A hoist's worm gearmotor rides on its output shaft, and a flat arm keeps it from turning. This part ties the end of that arm to the machine's column.

Requirements, measured from the column's wall along the part's axis:
- The wall is 8 mm mild steel, flat round the part.
- The arm's near face lies at 90 mm. The arm is 10 mm thick and has a 17.5 mm hole for an M16 screw on the axis.
- The hole is 360 mm from the gearmotor's shaft. Peak torque is 580 N m, so 1.6 kN acts across the axis, in either direction.
- The arm must come off with the gearmotor for service.
- Between wall and arm, nothing else stands within 60 mm of the axis.
- Dry factory hall.
- 20 a year.

The job is a short cantilever that takes 1.6 kN at its end. A sawn piece of round S235 bar does it. It is welded to the wall at one end, and drilled and tapped at the other.

The length is the 90 mm from wall to arm. The diameter is 50 mm. At the root the bending is 1,600 x 95 / 12,270 = 12 N/mm², so the bar itself could be thinner. The 8 mm wall is the softer partner. A 50 mm bar spreads the load over 157 mm of weld round its foot, and gives the arm a broad face to bear on.

The M16 thread is 44 mm deep. A 50 mm screw through the 10 mm arm uses 40 mm of it and does not bottom. Undoing that one screw frees the arm.

CAD program (CadQuery, mm):

```python
"""Torque post."""

import cadquery as cq

TORQUE_T = 10
COLUMN = 400
LIFT_FACE = 300
TORQUE_POST = 50

d = TORQUE_POST
length = LIFT_FACE - TORQUE_T - COLUMN / 2
thread = 16
depth = 44

result = (
    cq.Workplane("XY")
    .circle(d / 2)
    .extrude(length)
    .faces(">Z")
    .workplane()
    .hole(thread, depth)
)
```
